Design the clear back of a solar toy beetle. Light must reach a panel below it, and a child may lean on it: take 133 N at the crown for ten seconds, without splinters.

It drops into a seat in the black cover. Heights are from the table and y runs tailward from the waist, in mm. The seat's floor is at z 18.6. Its outline is an egg from y 1.65 to 37.55, 25.5 wide at about y 22, and its wall leans outward. A pocket 2.6 wide is let into the tail end of the seat, back to y 38.

Four 1.6 holes go down through the floor at (0, 3), (0, 36.1), (-10.8, 17) and (11.3, 23.5). The outside must continue the cover's dome, which rises from a rim 37 wide at z 13.5 to z 25 at y 19.3. The panel's coating tops out at z 18.1. Volume is 200,000 a year.

Polycarbonate suits a clear part that gets leaned on, because it yields before it splinters. It is injection moulded in a polished cavity and parted at its foot.

The outside is cut from the same dome as the cover, so the two run flush. The wall is 1.8 mm at the crown, where the push lands, and thins toward the foot. I estimate up to 55 MPa there against a yield near 62, so the margin is thin and samples must be pressed.

The outline stands 0.15 mm inside the seat's. The foot is about 1.9 mm wide, enough to sit on the seat's floor and pass the load down. Four 1.4 mm pins, 1.8 mm long, leave 0.1 mm all round for glue in their holes. Since the side holes are staggered, the window fits one way only. The gate goes at the tail, where the seat's pocket takes its vestige and no mark shows on the clear face.

CAD program (CadQuery, mm):

```python
"""Window."""

import math
import cadquery as cq

DRAFT = 1  # degrees, on the window's outer edge and the sides of the room under it
LEAD_IN = 0.3
RIM_Z = 13.5
ABDOMEN_RIM = [(0, 42.7), (4.7, 41.9), (9.3, 39.3), (13.6, 34.9), (17, 29.2), (18.5, 22.2), (18.5, 15), (17.6, 7.7), (15.7, 3), (11.8, 0.8), (6.1, 0.15), (0, 0.1)]
ABDOMEN_TOP = [(0, 41.5), (4.5, 40.8), (8.8, 38.4), (12.6, 34.4), (15.5, 28.8), (17.1, 22.2), (17.1, 15), (15.8, 8.5), (13.6, 3.7), (10.3, -0.6), (5.4, -3.5), (0, -4.4)]
ABDOMEN_CROWN = (19.3, 25)
WINDOW_RIM = [(0, 37.4), (3.4, 37), (6.9, 35.5), (10.1, 32.5), (12.1, 27.8), (12.6, 22.2), (11.9, 15.9), (10.5, 9.7), (9.1, 5.9), (6.7, 3.3), (3.5, 2.1), (0, 1.8)]
DECK_Z = 18.6
WINDOW_FOOT = 1.9
WINDOW_WALL, WINDOW_THIN = 1.8, 0.3  # its room lies so much lower and so much further in: the crown takes a push on the back, and it thins toward the foot
WINDOW_PINS, WINDOW_PIN_D, WINDOW_PIN_L = [(0, 3), (0, 36.1), (-10.8, 17), (11.3, 23.5)], 1.4, 1.8  # staggered, so it fits one way


def inset(half, by):
    """Half an outline (from the tail to the head, both ends on the centre line), moved inward."""
    ring = [(-half[1][0], half[1][1]), *half, (-half[-2][0], half[-2][1])]
    moved = []
    for before, here, after in zip(ring, ring[1:], ring[2:]):
        along = ((cq.Vector(here) - cq.Vector(before)).normalized() + (cq.Vector(after) - cq.Vector(here)).normalized()).normalized()
        moved.append((here[0] + by * along.y, here[1] - by * along.x))
    return moved


def contour(half, z, spacing=None):
    """A closed, symmetric, level curve through half an outline. Contours of one loft share their spacing."""
    def ring(points):
        return [cq.Vector(x, y, z) for x, y in [*points, *((-x, y) for x, y in points[-2:0:-1])]]
    guide, run = ring(spacing or half), [0]
    for a, b in zip(guide, guide[1:] + guide[:1]):
        run.append(run[-1] + (b - a).Length)
    return cq.Wire.assembleEdges([cq.Edge.makeSpline(ring(half), periodic=True, parameters=run)])


def dome(rim, top, crown, wall=0):
    """A dome lofted through contours that close on its crown. With a wall it is that much lower, and open below."""
    crown_y, crown_z = crown
    base, levels = RIM_Z - 0.02 * wall, []
    for angle in (0, 8, 16, 24, 32, 40, 48, 56, 64, 72, 78, 84, 88):
        rise = math.sin(math.radians(angle))
        share, blend = math.cos(math.radians(angle)) * (1 - 0.04 * rise), rise ** 2
        points = [((x + (u - x) * blend) * share, crown_y + (y + (v - y) * blend - crown_y) * share) for (x, y), (u, v) in zip(rim, top)]
        levels.append(contour(points, base + (crown_z - wall - base) * rise, rim))
    return cq.Solid.makeLoft(levels)


def window_prism(grow, draft, base=DECK_Z):
    """The window's outline, grown by so much and carried up through the dome."""
    height = 9
    spread = height * math.tan(math.radians(draft))
    return cq.Solid.makeLoft([contour(inset(WINDOW_RIM, -grow), base, WINDOW_RIM), contour(inset(WINDOW_RIM, -grow - spread), base + height, WINDOW_RIM)])


def make_window():
    posts = (
        cq.Workplane("XY", origin=(0, 0, DECK_Z - 1))
        .pushPoints(WINDOW_PINS)
        .circle(WINDOW_PIN_D / 2 + 0.35)
        .extrude(8)
    )
    room = (
        cq.Workplane(obj=dome(inset(ABDOMEN_RIM, WINDOW_THIN), inset(ABDOMEN_TOP, WINDOW_THIN), ABDOMEN_CROWN, WINDOW_WALL))
        .intersect(cq.Workplane(obj=window_prism(-WINDOW_FOOT, -DRAFT, DECK_Z - 0.5)))
        .cut(posts)
    )
    pins = (
        cq.Workplane("XY", origin=(0, 0, DECK_Z - WINDOW_PIN_L))
        .pushPoints(WINDOW_PINS)
        .circle(WINDOW_PIN_D / 2)
        .extrude(WINDOW_PIN_L)
    )
    return (
        cq.Workplane(obj=dome(ABDOMEN_RIM, ABDOMEN_TOP, ABDOMEN_CROWN))
        .intersect(cq.Workplane(obj=window_prism(0, -DRAFT)))
        .cut(room)
        .union(pins)
        .edges("<Z")
        .chamfer(LEAD_IN)
    )


result = make_window()
```
